The steel bracket under a surgeon's saddle has edges and bolt heads that must not touch the rider's legs. Design the right half of its cover, 40 a year; the left half meets it in the middle plane.

From the column's axis and the floor: the bracket's 10 mm web stands in the middle plane, with 4.5 mm holes at x = 200, z = 705 and x = 295, z = 680. M4 screws come through from the left. Its root plate is at x = 108 to 118, reaches 54 mm to the side and runs up to z = 784. Four M10 cap heads, 16 mm across, stand 10 mm proud of its front, 34 mm to either side at z = 700 and 770. The saddle's tube, 31.75 mm thick, stands at x = 343 from z = 590 up through the cover; its clamp begins at z = 767. The mast's front is bowed: it is at x = 119.5 in the middle, 117 at 54 mm to the side and 115 at 76 mm. The cover should end there with a small gap.

Stay within 90 mm of the middle. Legs rub on it and it is wiped down.

It is a closed, curved shell with bosses inside, needed 40 times a year, so it is printed in PA12, smoothed and painted. The wall is 3 mm.

In plan it tapers from rather more than the root plate's width at the mast to a round nose ahead of the saddle tube. The top is flat at z = 746, below the clamp, and rises toward the mast to cover the root plate. The flank runs plainly down to the underside and leans in a little on the way. The edges toward the legs, along the top and the underside, have a 7 mm radius. A scoop in the lower flank would take that rounding away: its own rim would be square for some 130 mm along the underside, 40 mm from the middle, where legs rub. It would win little, as the legs must clear the upper flank anyway, which stands further out. The left half's designer is asked for the same plain flank.

Two 15 mm bosses reach from the outer wall to the web and bear on it, so the screws pull against steel and not against a free wall. Each has a 5 mm bore, 12 mm deep, for a threaded insert; the outside on this half shows no screw.

The hole for the tube is 33.75 mm, 1 mm clear all round. The edge at the mast keeps 0.6 mm, and the halves meet with 0.5 mm between them.

The model, in CadQuery:

```python
"""Right bracket shell."""

import math
import cadquery as cq

WALL = 3
SEAM = 1
MAST_REAR, MAST_SEAM, MAST_FRONT, MAST_HALF = 22, 80, 121, 113
POST_X = 343
NOSE_X = 418
BRACKET_TOP = 746
SEAT_TUBE = (31.75, 2.1)
WEB_THICK = 10
BRACKET_SCREWS = [(200, 705), (295, 680)]
FAR = 2000


def with_mirror(corners):
    """One half of an outline, closed by its mirror image in y."""
    return [*corners, *((x, -y, *radius) for x, y, *radius in corners[::-1] if y)]


def outline(workplane, corners, inset=0):
    """A closed wire through corners (u, v) or (u, v, radius), moved inward by inset."""
    points = [cq.Vector(*c[:2]) for c in corners]
    ahead = points[1:] + points[:1]
    ways = [(b - a).normalized() for a, b in zip(points, ahead)]
    hand = math.copysign(1, sum(a.cross(b).z for a, b in zip(points, ahead)))
    for k, point in enumerate(points):
        into, out = ways[k - 1], ways[k]
        bend = math.atan2(into.cross(out).z, into.dot(out))
        point = point + cq.Vector(0, 0, hand).cross(into + out) * (inset / (1 + into.dot(out)))
        radius = corners[k][2] if len(corners[k]) > 2 else 0
        if radius:
            radius = max(radius - inset * hand * math.copysign(1, bend), 0.5)
        leg = radius * abs(math.tan(bend / 2))
        start = point - into * leg
        workplane = workplane.lineTo(start.x, start.y) if k else workplane.moveTo(start.x, start.y)
        if radius:
            crown = point + (out - into).normalized() * (radius * (1 / math.cos(bend / 2) - 1))
            end = point + out * leg
            workplane = workplane.threePointArc((crown.x, crown.y), (end.x, end.y))
    return workplane.close()


def bracket_skin(inset):
    def plan(workplane, root, nose, tip):
        return outline(workplane, with_mirror([(100, root), (tip, nose, nose - 6)]), inset)

    low = plan(cq.Workplane("XY").workplane(offset=530), 66, 32, NOSE_X - 36)
    body = plan(low.workplane(offset=270), 82, 40, NOSE_X + 8).loft(ruled=True)
    side = outline(
        cq.Workplane("XZ"),
        [
            (90, 690),
            (135, 642, 30),
            (300, 553, 40),
            (500, 553),
            (500, BRACKET_TOP - 32),
            (POST_X + 34, BRACKET_TOP, 30),
            (184, BRACKET_TOP, 14),
            (90, 812),
        ],
        inset,
    ).extrude(FAR, both=True)

    def rubs(edge):
        center, box = edge.Center(), edge.BoundingBox()
        return (
            center.x > 105
            and box.zlen < 150
            and box.ylen < 70
            and (abs(center.y) > 5 or center.x > 370)
        )

    return body.intersect(side).edges().filter(rubs).fillet(7 - inset)  # legs rub on these edges


mast = outline(
    cq.Workplane("XY").workplane(offset=600),
    with_mirror([
        (MAST_REAR, 76, 14),
        (MAST_REAR + 19, MAST_HALF - 5, 10),
        (MAST_SEAM, MAST_HALF),
        (MAST_FRONT - 9, MAST_HALF - 4, 9),
        (MAST_FRONT + 1, 0, 600),
    ]),
    -0.6,
).extrude(300)

screw_plane = cq.Workplane("XZ", origin=(0, -WEB_THICK / 2, 0))
bosses = (
    screw_plane.pushPoints(BRACKET_SCREWS)
    .circle(15 / 2)
    .extrude(100 - WEB_THICK / 2)
    .intersect(bracket_skin(WALL / 2))
)
screw_holes = screw_plane.pushPoints(BRACKET_SCREWS).circle(5 / 2).extrude(12)

post_collar = cq.Workplane("XY", origin=(POST_X, 0, BRACKET_TOP - 1)).circle(52 / 2).extrude(4)
post_hole = cq.Workplane("XY", origin=(POST_X, 0, 700)).circle((SEAT_TUBE[0] + 2) / 2).extrude(100)

other_half = (
    cq.Workplane("XY")
    .box(FAR, FAR, FAR, centered=False)
    .translate((0, -SEAM / 4, 0))
)

result = (
    bracket_skin(0)
    .cut(bracket_skin(WALL))
    .union(bosses)
    .union(post_collar)
    .cut(post_hole)
    .cut(other_half)
    .cut(mast)
    .cut(screw_holes)
)
```
